This block carries one lathe tool on a quick-change post. Distances are from the two lands that seat on the post, and from mid-length.

- Post: upright dovetail groove, 60 degrees, 55.5 mm wide at its floor, 14 deep, 44 at the lips.
- Tools: square shanks and round bars, 12.7 to 19.05 mm, entering from either end.
- Four M10 x 1.5 clamp screws from above, 26.5 mm out, at ±25 and ±45; 9 kN each. Points 7 mm across; full thread starts 7.8 mm from the tip.
- Height stud, M12 x 1.25, 24 mm out at mid-length. Its plain nose, 9.4 across and 3 long, its rim rounded to 0.4 so that 8.6 bears, seats 13 mm below the top with 13 kN.
- Cut: 2.5 kN down, 30 mm beyond the end.
- Length to 120 mm, height to 56.
- Coolant, chips, constant changes.
- 4,000 a year; no double-angle cutters.

The screws try to open the block and the post wears it, so I use 42CrMo4, hardened to 40 to 45 HRC. It is milled from flat bar, tapped soft, then ground on the lands and dovetail.

A 20 x 16 mm slot runs right through, which clears the largest shank by 0.95 mm. The lip above is 16 mm thick, enough for 8.4 mm of full screw thread on that shank. The lip below is 18, making 54 mm in height. Only 4.2 mm remains behind the slot at mid-length, but beyond the dovetail's edges the block is 18.5 thick.

An 8 mm vee of 120 degrees lies under the screws. It seats a 12.7 mm bar on both flanks, which 90 degrees would not, and is cut with the block tilted. Larger bars, from about 16 mm, rest on its front edge and the back wall.

The stud's blind hole leaves a 3 mm floor above the slot, at about 160 MPa of shear.

The part in OpenSCAD (millimetres):

```openscad
// Body.

$fn = 96;
eps = 0.01;

LENGTH = 108;
THICK = 34.5;
HEIGHT = 54;
EDGE = 0.6;  // chamfer on the outer edges
DOVE_WIDTH = 55.5;
DOVE_DEPTH = 14;
DOVE_ANGLE = 60;
DOVE_MOUTH = 44;  // between the flats on the lips
DOVE_R = 0.5;
RELIEF_WIDTH = 35;
RELIEF_DEPTH = 0.3;
SLOT_FLOOR = 18;
SLOT_HEIGHT = 20;
SLOT_DEPTH = 16;
SLOT_R = 0.5;
SLOT_ROOF = SLOT_FLOOR + SLOT_HEIGHT;
SLOT_BACK = THICK - SLOT_DEPTH;
TOOL_Y = THICK - SLOT_DEPTH / 2;  // line of the vee and the clamp screws
VEE_WIDTH = 8;
VEE_ANGLE = 120;
VEE_DEPTH = VEE_WIDTH / 2 / tan(VEE_ANGLE / 2);
SCREW_D = 10;
SCREW_INNER = 25;
SCREW_OUTER = 45;
SCREW_XS = [-SCREW_OUTER, -SCREW_INNER, SCREW_INNER, SCREW_OUTER];
SCREW_CSK = 11.5;
STUD_D = 12;
STUD_Y = 24;
STUD_IN = 13;  // blind, flat-bottomed hole in the upper lip
STUD_TAPPED = 11.1;  // its thread
STUD_CORE = 10.8;  // tap drill
STUD_CSK = 13;  // mouth of the stud's tapped hole

module plan() {
    x = LENGTH / 2;
    polygon([
        [-x + EDGE, 0], [x - EDGE, 0], [x, EDGE], [x, THICK - EDGE],
        [x - EDGE, THICK], [-x + EDGE, THICK], [-x, THICK - EDGE], [-x, EDGE]
    ]);
}

module block() {
    hull() {
        translate([0, 0, EDGE]) linear_extrude(HEIGHT - 2 * EDGE) plan();
        linear_extrude(HEIGHT) offset(delta = -EDGE) plan();
    }
}

// Cutter through the full height, its convex profile flared by EDGE at both ends
module flared_cut() {
    translate([0, 0, -eps]) linear_extrude(HEIGHT + 2 * eps) children();
    for (end = [0, 1])
        translate([0, 0, end * HEIGHT]) mirror([0, 0, end]) hull() {
            translate([0, 0, EDGE - eps]) linear_extrude(eps) children();
            translate([0, 0, -2 * eps]) linear_extrude(eps) offset(r = EDGE + eps) children();
        }
}

module dovetail() {
    // Mouth between the lips
    flared_cut()
        translate([-DOVE_MOUTH / 2, -1]) square([DOVE_MOUTH, DOVE_DEPTH / 2 + 1]);
    // Undercut, with its flanks carried down into the mouth
    root = DOVE_WIDTH / 2 - DOVE_DEPTH / tan(DOVE_ANGLE);
    flared_cut()
        offset(r = DOVE_R) offset(delta = -DOVE_R)
            polygon([
                [-root, 0], [root, 0],
                [DOVE_WIDTH / 2, DOVE_DEPTH], [-DOVE_WIDTH / 2, DOVE_DEPTH]
            ]);
}

module tool_slot() {
    rotate([90, 0, 90]) linear_extrude(LENGTH + 2, center = true) {
        translate([SLOT_BACK, SLOT_FLOOR])
            offset(r = SLOT_R) offset(delta = -SLOT_R)
                square([SLOT_DEPTH + 2 * SLOT_R, SLOT_HEIGHT]);
        translate([TOOL_Y, SLOT_FLOOR])
            polygon([
                [-VEE_WIDTH / 2, 0], [0, -VEE_DEPTH], [VEE_WIDTH / 2, 0],
                [VEE_WIDTH / 2, 1], [-VEE_WIDTH / 2, 1]
            ]);
    }
}

// Hole down from z = 0 with a 90 degree countersink
module countersunk_hole(d, csk, depth) {
    sink = (csk - d) / 2;
    translate([0, 0, -depth]) cylinder(d = d, h = depth + eps);
    translate([0, 0, -sink]) cylinder(d1 = d, d2 = csk + 2 * eps, h = sink + eps);
}

difference() {
    block();
    dovetail();

    // Relief along the middle of the dovetail's floor
    translate([-RELIEF_WIDTH / 2, DOVE_DEPTH - RELIEF_DEPTH, -eps])
        cube([RELIEF_WIDTH, 2 * RELIEF_DEPTH, HEIGHT + 2 * eps]);

    // Tool slot with the vee in its floor
    tool_slot();

    // Tapped holes for the clamp screws and the stud
    for (x = SCREW_XS)
        translate([x, TOOL_Y, HEIGHT])
            countersunk_hole(SCREW_D, SCREW_CSK, HEIGHT - SLOT_ROOF + eps);
    translate([0, STUD_Y, HEIGHT]) {
        countersunk_hole(STUD_D, STUD_CSK, STUD_TAPPED);
        translate([0, 0, -STUD_IN]) cylinder(d = STUD_CORE, h = STUD_IN);
    }
}
```
